A small servo motor inside a robot's forearm drives the wrist by a toothed belt. It needs a mount that lets the belt be tightened. Datum: the motor's axis, on the forearm's seat.
- Motor: 40 mm square, 30 mm pilot standing 2.5 mm high, two M4 holes on a 46 mm circle on the diagonal. Its screws come from the motor's side.
- Seat: a flat 58 mm along the belt and 82 mm across it. The motor hangs through an opening 50 mm along and 43 mm across.
- Two M4 threads in the seat, 32 mm either side of the axis, across the belt.
- The pulley's flange runs 3.5 mm above the seat.
- Belt travel: ±1.5 mm.
- Peak torque is about 1 Nm on a pulley of 14.3 mm pitch radius.
- 2,000 a year.

With 3.5 mm under the pulley there is room for a flat plate and nothing more. I laser-cut it from 3 mm S235, tap it in a jig and zinc plate it.

The middle is 41 mm wide, to match the motor, and has a 30.3 mm hole for its pilot. Two ears stretch the plate to 77 mm, so that it spans the opening and rests on the seat at both ends. Each ear has a slot 4.5 mm wide that gives 3 mm of travel along the belt. The fitter slides the motor until the belt is tight, then locks two M4 screws.

Those screws hold by friction: 2 × 4.3 kN × 0.15 = 1.3 kN. Peak torque pulls with 1 / 0.0143 = 70 N, plus the belt's own tension. The motor's screws go into threads in the plate itself, because a nut would foul the belt.

The model, in CadQuery:

```python
"""J5 motor plate."""

import cadquery as cq

CLEARANCE = {3: 3.4, 4: 4.5, 5: 5.5, 6: 6.6, 8: 9}
J5_PLATE = 3
MOTOR_100 = {"square": 40, "pcd": 46, "bolt": 4, "holes": 2, "pilot": 30}
BELT_TRAVEL = 3
J5_PLATE_SCREWS = [(0, -32), (0, 32)]


def motor_plate(motor, thickness, ears, thread):
    """Carries a motor on its pilot. Its ears are slotted along the belt."""
    radius = thread + 1 + BELT_TRAVEL / 2
    corner = (motor["square"] + 1 - 2 * radius) / 2
    low, high = ears
    outline = [(-corner, -corner), low, (corner, -corner), (corner, corner), high, (-corner, corner)]
    return (
        cq.Workplane("XY")
        .polyline(outline)
        .close()
        .offset2D(radius)
        .extrude(thickness)
        .faces(">Z")
        .workplane(origin=(0, 0, 0))
        .tag("top")
        .hole(motor["pilot"] + 0.3)
        # motor screws
        .workplaneFromTagged("top")
        .polarArray(motor["pcd"] / 2, 45, 360, motor["holes"])
        .hole(motor["bolt"])
        .workplaneFromTagged("top")
        .pushPoints(ears)
        .slot2D(BELT_TRAVEL + CLEARANCE[thread], CLEARANCE[thread])
        .cutThruAll()
    )


result = motor_plate(MOTOR_100, J5_PLATE, J5_PLATE_SCREWS, 4)
```
